- Job: ends the travel of a heavy robot joint once, if the control fails. After a hit it is replaced.
- Energy to absorb: 4 kJ, with the drives already off.
- Force: never above 150 kN, or the joint's reducer suffers.
- Foot: a flat seat (datum) with an M8 thread in its middle.
- Head: a bought polyurethane bumper, 40 mm across and 4 mm thick. Its plug is 8 mm deep and pushes into a 27 mm hole. The bumper's outer face must stand 64 mm above the seat.
- The blow comes square to the seat.
- Indoor hall, 10 to 40 °C.
- 240 a year.

The stop must give way at a steady force, so it is a plain cup whose wall folds. With the bumper's 4 mm, the cup is 60 mm long. The bumper also sets the 27 mm bore, and an outside of 40 mm matches its rim.

That leaves a 6.5 mm wall of 684 mm². In soft 6061-T4, which folds where a harder temper would tend to crack, it should crush at about 135 kN, or 197 MPa. If 0.6 of the 55 mm wall folds, the stroke is 33 mm and the energy 135 × 33 = 4.5 kJ. A crush test must confirm this.

The floor is 5 mm thick with a 9 mm hole for one M8 cap screw. The screw's head tops out at 13 mm. The bumper's plug comes down to 60 − 8 − 33 = 19 mm, so they do not meet.

The cup is turned from bar in two chuckings, with 0.5 mm chamfers.

CAD program (CadQuery, mm):

```python
"""Long crush stop."""

import cadquery as cq

CLEARANCE = {3: 3.4, 4: 4.5, 5: 5.5, 6: 6.6, 8: 9, 10: 11, 12: 13.5, 16: 17.5, 20: 22, 24: 26}  # ISO 273
CRUSH_D = 40
CRUSH_BORE = 27
CRUSH_FLOOR = 5
CRUSH_LONG = 60

piece = (
    cq.Workplane("XY")
    .circle(CRUSH_D / 2)
    .extrude(CRUSH_LONG)
    .faces(">Z")
    .workplane()
    .hole(CRUSH_BORE, CRUSH_LONG - CRUSH_FLOOR)
    .faces("<Z or >Z")
    .edges()
    .chamfer(0.5)
    .faces(">Z")
    .workplane()
    .hole(CLEARANCE[8])
)

result = piece
```
